Turns gas by 90° between a port in a pump's end face and a tube that runs along that face. Datum: the port's axis.

- A hollow screw, 9.73 mm across, passes through the elbow and clamps it with about 3 kN. It leaves 17 mm between two bonded seals, whose steel rings measure 12.4 mm inside and 16 mm outside. Gas enters or leaves the screw at the middle of this length, where the screw has a waist of 8.4 mm so that gas can flow round it.
- Tube: PTFE, 8 mm outside and 6 mm inside, square to the port's axis. Its end is flared beforehand on a warm mandrel, to 6.9 mm inside. It must be held and sealed by wedging its end outward.
- Tube nut: M10 × 1 inside, its near face 10 mm from the datum, with 6 mm of thread.
- The next port's axis is 24 mm away, with a 16 mm wide fitting.
- Gas: dry air or nitrogen, from vacuum to 1.1 bar absolute.
- Annual need: 6,000.

The clamp force passes straight through this part. The seals' steel rings bear on end faces of 15.6 mm, which makes 3,000 / 70 = 43 MPa, and plastic would creep away from that. So the elbow is metal: A380, die-cast, with the seal faces milled and the spigot turned.

The 10.2 mm bore clears the screw, and leaves the gas a gap of 0.9 mm round its waist. A 4 mm hole leads from its middle through the spigot.

The body is 18 mm across and clears the neighbouring fitting. The M10 × 1 thread ends 15 mm from the datum, after a relief for the tool. Beyond it a nipple of 7 mm fills the tube's flared end, and its last 3.5 mm taper to 5.8 mm, as the flare does inside. The nut then squeezes the flare onto this taper, and no separate seal is needed.

The part in CadQuery (millimetres):

```python
"""Elbow. All metal between its two seals, so that the hollow screw keeps its 6 Nm. With stock: the casting."""

import cadquery as cq

PORT_D = 4
ELBOW_L, ELBOW_D, ELBOW_FACE, ELBOW_BORE = 17, 18, 15.6, 10.2
SPIGOT_D, SPIGOT_ROOT, SPIGOT_FROM, SPIGOT_RELIEF, SPIGOT_L = 10, 8.6, 9.2, 1.5, 15  # M10 x 1
NIPPLE_D, NIPPLE_TIP, NIPPLE_CONE, NIPPLE_L = 7, 5.8, 3.5, 6.5


def spigot_outline():
    """As (along, radius) from the tip: the cone that seats the tube's flare, the thread and its relief."""
    end, relief = SPIGOT_L + NIPPLE_L, SPIGOT_FROM + SPIGOT_RELIEF
    return [(end, NIPPLE_TIP / 2), (end - NIPPLE_CONE, NIPPLE_D / 2), (SPIGOT_L, NIPPLE_D / 2), (SPIGOT_L, SPIGOT_D / 2 - 0.5), (SPIGOT_L - 0.5, SPIGOT_D / 2),
            (relief, SPIGOT_D / 2), (relief, SPIGOT_ROOT / 2), (SPIGOT_FROM, SPIGOT_ROOT / 2)]


stock = 0

z, end, neck, face = ELBOW_L / 2, SPIGOT_L + NIPPLE_L + stock, SPIGOT_D / 2 + 0.5, ELBOW_FACE / 2 - stock / 3
rough = [(end, NIPPLE_D / 2), (SPIGOT_L + 2 * stock, NIPPLE_D / 2 + stock), (SPIGOT_L + stock, neck)]

body = (
    cq.Workplane("XZ")
    .polyline([(0, -z - stock), (face, -z - stock), (ELBOW_D / 2 - 0.2, 3 - z), (ELBOW_D / 2, 0),
               (ELBOW_D / 2 - 0.2, z - 3), (face, z + stock), (0, z + stock)])
    .close()
    .revolve(360, (0, 0, 0), (0, 1, 0))
    .edges("%CIRCLE")
    .edges(cq.selectors.RadiusNthSelector(1))
    .fillet(4)
)

spigot = (
    cq.Workplane("XY")
    .polyline([(0, 0), (end + stock / 2, 0), *(rough if stock else [*spigot_outline(), (SPIGOT_FROM, neck)]), (0, neck)])
    .close()
    .revolve(360, (0, 0, 0), (1, 0, 0))
)
body = body.union(spigot)

if stock:
    bore = (
        cq.Workplane("XZ")
        .polyline([(0, -z - stock), (ELBOW_BORE / 2 - 0.3, -z - stock), (ELBOW_BORE / 2 - 0.8, 0), (ELBOW_BORE / 2 - 0.3, z + stock), (0, z + stock)])
        .close()
        .revolve(360, (0, 0, 0), (0, 1, 0))
    )
    body = body.cut(bore)
else:
    body = body.cut(cq.Workplane("XY").circle(ELBOW_BORE / 2).extrude(ELBOW_L, both=True))
    body = body.cut(cq.Workplane("YZ").circle(PORT_D / 2).extrude(end))

result = body
```
